A sheet-steel housing has a sliding cover, and each cover screw needs a thread inside the wall. Measure from the wall's outer face.
- Wall: 1.2 mm steel with a slot of 10.3 × 5.4 mm. Nothing may stand out of the outer face.
- Screw: M4 × 8, through 1.2 mm of cover, axis parallel to the wall at 8 mm.
- The cover slides along the wall, across the tab's face, and must not catch on it.
- Some tabs also pass the housing's weight to the cover, up to 170 N each, pressing on that face.
- Room: 20 mm inward from the wall.
- Indoors, painted with the housing.
- 1,800 a year, all alike.

The sheet is too thin for a good M4 thread, so the tab is 5 mm S235 plate, which holds seven turns.

Its outline is laser cut. A tenon 10 mm wide and 1.2 mm long fills the wall's slot flush. Behind it the tab widens to 14 mm, and these shoulders stop it against the inside and set its depth before welding. It reaches 14 mm from the outer face, with 3 mm corner radii and the tapped hole at 8 mm.

The cover arrives from the side, so both long edges of the sliding face are ground to 1.5 mm bevels that lift its edge over the tab.

For strength I take 170 N at the screw, 6.8 mm from the wall's inside. On the 10 × 5 mm tenon that bends with about 28 MPa. The thread is masked when the housing is powder coated.

CAD program (build123d, mm):

```python
"""Screw tab. Its tenon lies flush in the housing's wall; the cover rides onto it over the bevels."""

from build123d import *

M4 = 4
SHEET = 1.2
TAB_T, TENON_W, TAB_HOLE = 5, 10, 8
TAB_W = 14
TAB_L = 14
TAB_LEAD_IN = 1.5

with BuildPart() as part:
    with BuildSketch() as outline:
        Rectangle(TENON_W, TAB_L, align=(Align.CENTER, Align.MIN))
        with Locations((0, SHEET)):
            Rectangle(TAB_W, TAB_L - SHEET, align=(Align.CENTER, Align.MIN))
        fillet(outline.vertices().group_by(Axis.Y)[-1], 3)
        with Locations((0, TAB_HOLE)):
            Circle(M4 / 2, mode=Mode.SUBTRACT)
    extrude(amount=TAB_T)
    with BuildSketch(Plane.XZ), GridLocations(TAB_W, 0, 2, 1):
        RegularPolygon(TAB_LEAD_IN, 4)
    extrude(amount=-TAB_L, mode=Mode.SUBTRACT)

result = part.part
```
